Face and handle for a plug-in 1,800 W rectifier; 12,000 a year. Datum: unit centre (x), shelf front edge (y, rearward), shelf underside (z), in mm.

- Neighbouring units: 73 pitch. Shelf height: 43.6.
- Case: 1 mm walls, inside 69.4 × 39.3 about z 21.65. Windows 14.8 × 4.6 at x ±14, y 12, top and bottom.
- Fan: 38 square, 36.4 bore, at x −9.5, z 21.65, front at y 19. It draws 5.1 l/s through this part; fingers stay out.
- Lamp rods: 1.8 across, at x 17, z 12.1, 16.5 and 20.9.
- Latch: 5.4 wide at x 29.8, head y 0.3 to 5.9, arm below z 4.8 back to y 12. It enters from below and rises 1.6, worked from outside by a 3 mm neck at z 8.8, with a 5 mm knob whose underside is at y −2.7. Its 3.2 mm spring, at y 3, pushes up against z 15.5.

The unit is pulled out by hand with up to 100 N. Air reaches 45 °C; flame-retardant material only.

At 12,000 a year this is an injection moulding, in PC-ABS V0, with walls near 2 mm. One slide also forms the grille.

The face is 72.4 mm wide, 0.6 mm from its neighbour, and bulges forward. A loop handle, 4 mm thick, stands near the lower edge, and a scoop in the face makes room for fingers. The loop is thin for 100 N and needs a pull test.

A skirt slides into the case with 0.1 mm a side. It carries four sprung tongues with 0.7 mm barbs. At 100 N each barb takes 25 N on 14 × 0.7 mm, or 2.6 MPa.

The grille is three rings of slots crossed by diagonal spokes. No slot is wider than 4.6 mm, and about 645 mm² is open, so 5.1 l/s enters at some 7.9 m/s.

For the latch there are a guide with a spring seat, a notch below, and a slot that gives the neck its 1.6 mm. A flat on the bulged face lets the knob slide level.

The part in FreeCAD (millimetres):

```python
"""Rectifier front."""

import math

import FreeCAD as App
import Part
from FreeCAD import Vector

T = 1
HEIGHT = 43.6
MODULE_W = 71.4
MODULE_H = 41.3
MID_Z = T + MODULE_H / 2
FACE_W, FACE_Z, FACE_EDGE, FACE_BULGE, WALL = 72.4, (0.3, 43.3), 1.5, 4, 2
FACE_R = (FACE_W / 2) ** 2 / (2 * (FACE_BULGE - FACE_EDGE)) + (FACE_BULGE - FACE_EDGE) / 2
DRAFT = 0.6
HANDLE_AT, HANDLE_R, HANDLE_D = (12, 8.5, 3), 24, 4
SCOOP_R, SCOOP_H = 60, 8
SKIRT_L, SKIRT_WALL, SLIT_W = 16, 1.5, 2
BARB_X, BARB_W, BARB_Y, BARB_H = 14, 14, (10, 14), 0.7
PAD_X, PAD_Y = 22.5, 0.2  # flat behind the face
CATCH_X = 29.8
CATCH_W = 5.4
CATCH_Y = (6.6, 12)
LIFT = 1.6
CATCH_FRONT = PAD_Y + 0.1
CATCH_ARM = 4.8
KNOB_Z, KNOB_D, NECK_D, NECK_L = 8.8, 5, 3, 3
SPRING_Z = (11.1, 15.5)
FAN_AT, FAN_RINGS, SPOKE = (-9.5, MID_Z), [(3.6, 8.2), (9.6, 13.4), (14.8, 17.4)], 1.4
LAMP_D = 1.8
LAMP_PITCH = 4.4
RECTIFIER_LAMPS = (17, -1.2, 16.5)
PANEL_Y = 5
SIDES = (-1, 1)
FORWARD = Vector(0, -1, 0)


def span(middle, width):
    return middle - width / 2, middle + width / 2


def block(x, y, z):
    """A box between three pairs of limits."""
    return Part.makeBox(x[1] - x[0], y[1] - y[0], z[1] - z[0], Vector(x[0], y[0], z[0]))


def rounded(x, y, z, radius):
    """An upright rectangle with round corners, as a wire."""
    centres = [
        (x[1] - radius, z[1] - radius),
        (x[0] + radius, z[1] - radius),
        (x[0] + radius, z[0] + radius),
        (x[1] - radius, z[0] + radius),
    ]
    corners = []
    for i, (cx, cz) in enumerate(centres):
        angles = [math.radians(90 * i + a) for a in (0, 45, 90)]
        corners.append(
            [Vector(cx + radius * math.cos(a), y, cz + radius * math.sin(a)) for a in angles]
        )
    edges = []
    for corner, following in zip(corners, corners[1:] + corners[:1]):
        edges.append(Part.Arc(*corner).toShape())
        edges.append(Part.makeLine(corner[2], following[0]))
    return Part.Wire(edges)


def moulded(x, y, z, radius=0, draft=DRAFT):
    """A block with limits x and z at y[0], which narrows towards y[1] for its draft."""
    inset = (y[1] - y[0]) * math.tan(math.radians(draft))
    tip_x = (x[0] + inset, x[1] - inset)
    tip_z = (z[0] + inset, z[1] - inset)
    if radius:
        root = rounded(x, y[0], z, radius)
        tip = rounded(tip_x, y[1], tip_z, radius - inset)
        return Part.makeLoft([root, tip], True, True)
    return Part.makeWedge(
        x[0], y[0], z[0], tip_z[0], tip_x[0], x[1], y[1], z[1], tip_z[1], tip_x[1]
    )


def bezel():
    """The bulged face with its finger scoop, as a solid."""
    w, parting = FACE_W / 2, HANDLE_AT[2]
    bottom, top = FACE_Z
    inset = (top - parting) * math.tan(math.radians(DRAFT))
    centre_y = FACE_R - FACE_BULGE
    upper = Part.makeCone(FACE_R, FACE_R - inset, top - parting, Vector(0, centre_y, parting))
    lower = Part.makeCylinder(FACE_R, parting - bottom, Vector(0, centre_y, bottom))
    outline = [
        (-w, bottom),
        (w, bottom),
        (w, parting),
        (w - inset, top),
        (inset - w, top),
        (-w, parting),
        (-w, bottom),
    ]
    sides = Part.Face(Part.makePolygon([Vector(x, 0, z) for x, z in outline])).extrude(
        FORWARD * (FACE_BULGE + 1)
    )
    return sides.common(upper.fuse(lower)).cut(scoop(0))


def scoop(inset):
    return Part.makeCone(
        SCOOP_R + inset,
        SCOOP_R + inset - 3,
        SCOOP_H,
        Vector(HANDLE_AT[0], -SCOOP_R - 1, 0),
    )


def front(gap, length, pad):
    """Face, loop handle, and a skirt that is smaller than the case's outside by gap a side."""
    w, h = MODULE_W - 2 * gap, MODULE_H - 2 * gap
    flare = (length + FACE_BULGE) * math.tan(math.radians(DRAFT))
    hollow = moulded(
        span(0, w - 2 * SKIRT_WALL - 0.2 + 2 * flare),
        (-length, FACE_BULGE),
        span(MID_Z, h - 2 * SKIRT_WALL - 0.2 + 2 * flare),
        radius=0.6 + flare,
    ).rotated(Vector(0, 0, 0), Vector(0, 0, 1), 180)
    inner_r, edge = FACE_R - WALL - 0.2, FACE_W / 2
    edge_y = FACE_R - FACE_BULGE - math.sqrt(inner_r**2 - edge**2)
    left, right = Vector(-edge, edge_y, 0), Vector(edge, edge_y, 0)
    back_left, back_right = Vector(-edge, length + 1, 0), Vector(edge, length + 1, 0)
    plan = Part.Wire(
        [
            Part.Arc(left, Vector(0, FACE_R - FACE_BULGE - inner_r, 0), right).toShape(),
            Part.makeLine(right, back_right),
            Part.makeLine(back_right, back_left),
            Part.makeLine(back_left, left),
        ]
    )
    behind_face = Part.Face(plan).extrude(Vector(0, 0, HEIGHT))
    hollow = hollow.common(behind_face).cut(scoop(WALL))
    if pad:
        hollow = hollow.cut(block((PAD_X, w), (-FACE_BULGE, PAD_Y), (0, HEIGHT)))

    handle = Part.makeTorus(HANDLE_R, HANDLE_D / 2, Vector(*HANDLE_AT), Vector(0, 0, 1)).common(
        block(span(0, FACE_W), (-HEIGHT, 0), (0, HEIGHT))
    )
    skirt = moulded(span(0, w), (0, length), span(MID_Z, h), radius=1.6)
    return handle.fuse(bezel()).fuse(skirt).cut(hollow)


def tongue(part, x, width, z, length, barb):
    """A springy tongue in the skirt's wall at z, with a barb given as (y, z) corners."""
    corners = [Vector(x - width / 2, *corner) for corner in barb + barb[:1]]
    part = part.fuse(Part.Face(Part.makePolygon(corners)).extrude(Vector(width, 0, 0)))
    for edge in span(x, width + SLIT_W):
        part = part.cut(
            moulded(span(edge, SLIT_W), (2.5, 2.5 + length), span(z, 2 * WALL + 1), draft=-DRAFT)
        )
    return part


def knob_seat():
    """A flat on the bulged face, on which the knob slides."""
    depth = NECK_L - CATCH_FRONT - 0.05
    top = KNOB_Z + LIFT + KNOB_D / 2 + 0.5
    seat = moulded(span(CATCH_X, KNOB_D + 1.6), (HANDLE_AT[2], top), (0, depth))
    seat = seat.rotated(Vector(0, 0, 0), Vector(1, 0, 0), 90)
    top_sides = [
        e
        for e in seat.Edges
        if all(abs(v.Z - top) < 1e-6 for v in e.Vertexes)
        and abs(e.Vertexes[0].X - e.Vertexes[1].X) < 1e-6
    ]
    return seat.makeFillet(KNOB_D / 2, top_sides)


def module_front(lamps):
    """A front with barbs for the case, a guide and spring seat for the catch, and three lamp holes."""
    (a, b), inner = BARB_Y, MODULE_H / 2 - T
    left, right = span(CATCH_X, CATCH_W + 0.4)
    part = front(T + 0.1, SKIRT_L, True).fuse(knob_seat())
    for x in (-BARB_X, BARB_X):
        for s in SIDES:
            root, tip = MID_Z + s * (inner - 0.5), MID_Z + s * (inner + BARB_H)
            part = tongue(
                part, x, BARB_W, root, SKIRT_L, [(a, root), (a, tip), (a + 1, tip), (b, root)]
            )

    top = SPRING_Z[1] + 1.2
    guide = moulded((left - 1.4, left), (0, PANEL_Y - 0.1), (3, top))
    spring_seat = moulded((left - 1.4, right + 1.3), (0, PANEL_Y - 0.1), (SPRING_Z[1], top))
    part = part.fuse(guide.fuse(spring_seat))
    # the catch goes in from below; the window's end takes its pull
    part = part.cut(block((left, right), (PAD_Y, CATCH_Y[1] + 0.2), (0, CATCH_ARM)))

    r = (NECK_D + 0.2) / 2
    low, high = span(KNOB_Z + LIFT / 2, LIFT - 0.2)
    low_left, low_right = [Vector(CATCH_X + s * r, PAD_Y, low) for s in SIDES]
    high_left, high_right = [Vector(CATCH_X + s * r, PAD_Y, high) for s in SIDES]
    slot = Part.Wire(
        [
            Part.Arc(high_right, Vector(CATCH_X, PAD_Y, high + r), high_left).toShape(),
            Part.makeLine(high_left, low_left),
            Part.Arc(low_left, Vector(CATCH_X, PAD_Y, low - r), low_right).toShape(),
            Part.makeLine(low_right, high_right),
        ]
    )
    part = part.cut(Part.Face(slot).extrude(FORWARD * (FACE_BULGE + 1)))
    for i in (-1, 0, 1):
        at = Vector(lamps[0], PAD_Y, lamps[2] + i * LAMP_PITCH)
        part = part.cut(Part.makeCylinder(LAMP_D / 2 + 0.1, FACE_BULGE + 1, at, FORWARD))
    return part


fan_x, fan_z = FAN_AT
fan_centre = Vector(fan_x, 1, fan_z)
rings = []
for inner, outer in FAN_RINGS:
    disc = Part.makeCylinder(outer, FACE_BULGE + 2, fan_centre, FORWARD)
    rings.append(disc.cut(Part.makeCylinder(inner, FACE_BULGE + 2, fan_centre, FORWARD)))
fan = Part.makeCompound(rings)
for angle in (45, -45):
    spoke = block(span(fan_x, HEIGHT), (-FACE_BULGE - 1, 1), span(fan_z, SPOKE))
    fan = fan.cut(spoke.rotated(fan_centre, Vector(0, 1, 0), angle))

result = module_front(RECTIFIER_LAMPS).cut(fan).removeSplitter()
Part.show(result)
```
